Each robot has two spring balancers, and each hangs between two pivots. We need the pin for these pivots: four per robot, 4,000 a year.

The pin stands out from one side of a casting, in a 36 mm bore at least 58 mm deep. From the casting's face, a needle bearing with an inner ring (30 mm bore, 30 mm wide) sits from 4 to 34 mm out, inside an eye that begins 2 mm from the face. Between eye and casting lies a thrust ring with a 40.6 mm bore, from 0.3 to 4 mm out, and the pin must pass through it freely. A cap at the outer end, held by one M10 screw, must clamp the inner ring. The ring has to slide on by hand, because the balancer is hung on its pins during assembly.

The spring pulls square to the pin with up to 6.6 kN at the bearing's middle. The eye rocks slowly. Dust is about, but the bearing has its own seals.

The pin is a short cantilever: 6.6 kN acts 19 mm out from the casting. It is turned from heat-treated 42CrMo4 bar and ground where it is pressed in and where the ring sits.

The pressed shank is 42 mm long with 0.04 mm of interference, so nothing needs to reach the back of the casting. A 40 mm collar, 2 mm thick, stops it at the face. A 35 mm step then gives the bearing ring a shoulder at exactly 4 mm.

The journal is 29.99 mm, loose enough to push the ring on by hand; the cap then clamps the ring so that it can't creep. For that the journal is 29.7 mm long, 0.3 mm less than the ring's nominal width. The ring may be up to 0.12 mm narrower than its nominal 30 mm, and on a 30 mm journal the cap would then land on the pin and leave the ring loose by that much. Bending is highest where the journal starts: 6.6 kN × 15 mm on 2,650 mm³ gives 37 MPa. The M10 thread is drilled 19 mm deep from the free end and stops well short of that section.

CAD program (build123d, mm):

```python
"""Pivot pin."""

from collections import namedtuple
from build123d import *

Bolts = namedtuple("Bolts", "points m length grip norm", defaults=["ISO4762"])  # grip: what lies under the head
Bearing = namedtuple("Bearing", "bore outside width")
Round = namedtuple("Round", "start outside inside", defaults=[()])  # steps: (diameter, z at which it ends)
CENTRE = [(0, 0)]
PITCH = {3: 0.5, 4: 0.7, 5: 0.8, 6: 1, 8: 1.25, 10: 1.5, 12: 1.75, 16: 2, 20: 2.5}
LEAD = 0.8  # lead-in chamfer of seats and spigots
PRESS = 0.04  # interference of a made pin or bush in a made bore
SNUG = 0.01  # mean interference of a needle bearing's outer ring (M7), and mean play of an inner ring that is pushed on by hand (g5)
EYE_BEARING = Bearing(30, 47, 30)
PIVOT_SEAT = 36
PIVOT_PIN = Round(-42, [(PIVOT_SEAT + PRESS, 0), (40, 2), (35, 4), (EYE_BEARING.bore - SNUG, 33.7)])  # ends 0.3 inside the inner ring, so that the cap clamps the ring against its shoulder
PIVOT_SCREW = Bolts(CENTRE, 10, 30, 16, "ISO10642")
WAYS = {"+X": (1, 0, 0), "-X": (-1, 0, 0), "+Y": (0, 1, 0), "-Y": (0, -1, 0), "+Z": (0, 0, 1), "-Z": (0, 0, -1)}
HERE = Location()
CUT = Mode.SUBTRACT
HANGING = (Align.CENTER, Align.CENTER, Align.MAX)


def side(way, level, u=0, v=0):
    """A place on the face that looks along way; u and v lie on the two other axes, in the order x, y, z."""
    k = "XYZ".index(way[1])
    origin = (u, v)[:k] + (level,) + (u, v)[k:]
    return Plane(origin, x_dir=(0, 1, 0) if way[1] == "X" else (1, 0, 0), z_dir=WAYS[way]).location


def spots(way, level, points, centre=(0, 0)):
    return [side(way, level, u + centre[0], v + centre[1]) for u, v in points]


def outline(points):
    """A sketch through (u, v) corners; a third number rounds that corner."""
    area = sum(a[0] * b[1] - a[1] * b[0] for a, b in zip(points, points[1:] + points[:1]))
    with BuildSketch() as sketch:
        Polygon(*[p[:2] for p in points[:: 1 if area > 0 else -1]], align=None)
        for p in points:
            if len(p) > 2:
                fillet(sketch.vertices().sort_by_distance((p[0], p[1], 0))[0], p[2])
    return sketch.sketch


def spin(points, at=HERE, mode=Mode.ADD):
    """Revolves a half section of (r, z) about the z of a place."""
    revolve(at * (Plane.XZ * outline(points)), Axis.Z.located(at), mode=mode)


def half_section(start, outside, inside=(), edge=LEAD):
    """The (r, z) corners of a stepped round body, with all its outer corners chamfered."""

    def corners(steps):
        levels = [start] + [z for _, z in steps]
        return [(d / 2, z) for (d, _), pair in zip(steps, zip(levels, levels[1:])) for z in pair]

    raw = list(dict.fromkeys(corners(outside) + corners(inside or [(0, outside[-1][1])])[::-1]))
    points = []
    for before, corner, after in zip(raw[-1:] + raw, raw, raw[1:] + raw[:1]):
        a, p, b = Vector(before), Vector(corner), Vector(after)
        size = min(edge, round((p - a).length / 3, 1), round((b - p).length / 3, 1))
        if size and corner[0] > 0 and (p - a).cross(b - p).Z > 0:
            points += [tuple(p + (q - p).normalized() * size)[:2] for q in (a, b)]
        else:
            points.append(corner)
    return points


def turned(start, outside, inside=(), at=HERE, mode=Mode.ADD, edge=LEAD):
    spin(half_section(start, outside, inside, edge), at, mode)


def drill(places, d, depth):
    with Locations(*places):
        Cylinder(d / 2, depth, align=HANGING, mode=CUT)


def tap(way, level, bolts, centre=(0, 0), depth=None, at=HERE):
    """The tapped holes of a bolted joint; blind ones run three and a half pitches past the tip."""
    drill([at * p for p in spots(way, level, bolts.points, centre)], bolts.m, depth or bolts.length - bolts.grip + 3.5 * PITCH[bolts.m])


with BuildPart() as piece:
    turned(*PIVOT_PIN)
    tap("+Z", PIVOT_PIN.outside[-1][1], PIVOT_SCREW)

result = piece.part
```
